Please design the brace between the drum and the floor plate of a palletizer's pedestal. The drum is 700 mm outside and 320 high. It stands in the middle of a floor plate 900 mm square and 20 thick, with 40 mm corner radii. A cap plate of 724 diameter lies on the drum.

Four braces go on the diagonals, one toward each corner. The nearest holes for M20 floor anchors lie 460 out from the drum's axis, measured along the diagonal, and 99 to either side of it. The column above puts a 5.7 kN m overturning moment on the drum, and it can point in any direction as the machine turns. Stay within 615 of the axis. The floor is dusty and gets hosed. We need 480 a year.

The brace has to carry the drum's moment out to the corner anchors, so that the floor plate doesn't bend at the foot of the drum. A flat S235 plate, laser cut and welded to drum and floor, does this.

If two opposite corners took the whole moment, each would see 5.7 / 0.92 = 6.2 kN, acting 110 mm outside the drum. At the drum 310 of the plate's height is left, 15 thick, so the stress is 682,000 / 240,000 = about 3 MPa. It is there for stiffness.

The foot reaches 250 out from the drum. It ends 600 from the axis, 140 past the anchors and 20 inside the rounded corner. The full drum height is used, and the outer edge slopes in to 35 at the top. The foot ends in a 12 mm upright toe, because a sharp point would melt away under the weld.

The inner corner is cut off by 10 at 45 degrees. A square one would leave no room for the fillet weld round the drum's foot, and the brace wouldn't seat. Keep that weld to 7 mm legs and lay it first, right round. It leaves a gap of 3 / 1.41 = about 2 mm under the cut, which the brace's own welds close as they run through the corner, so that no dirt or water lodges there. The cap plate goes on after the braces, so their top corner stays square.

The part in OpenSCAD (millimetres):

```openscad
// Pedestal gusset, lying flat: x runs outward from the drum's outer face (350 from its axis), y up from the floor plate, z through the thickness.

$fn = 96;

drum_h = 320;
gusset_t = 15;
gusset_foot = 250;
gusset_top = 35;
gusset_toe = 12;
gusset_snipe = 10;  // clears the weld round the drum's foot

module gusset() {
    linear_extrude(height = gusset_t)
        polygon([
            [gusset_snipe, 0],
            [gusset_foot, 0],
            [gusset_foot, gusset_toe],
            [gusset_top, drum_h],
            [0, drum_h],
            [0, gusset_snipe]
        ]);
}

gusset();
```
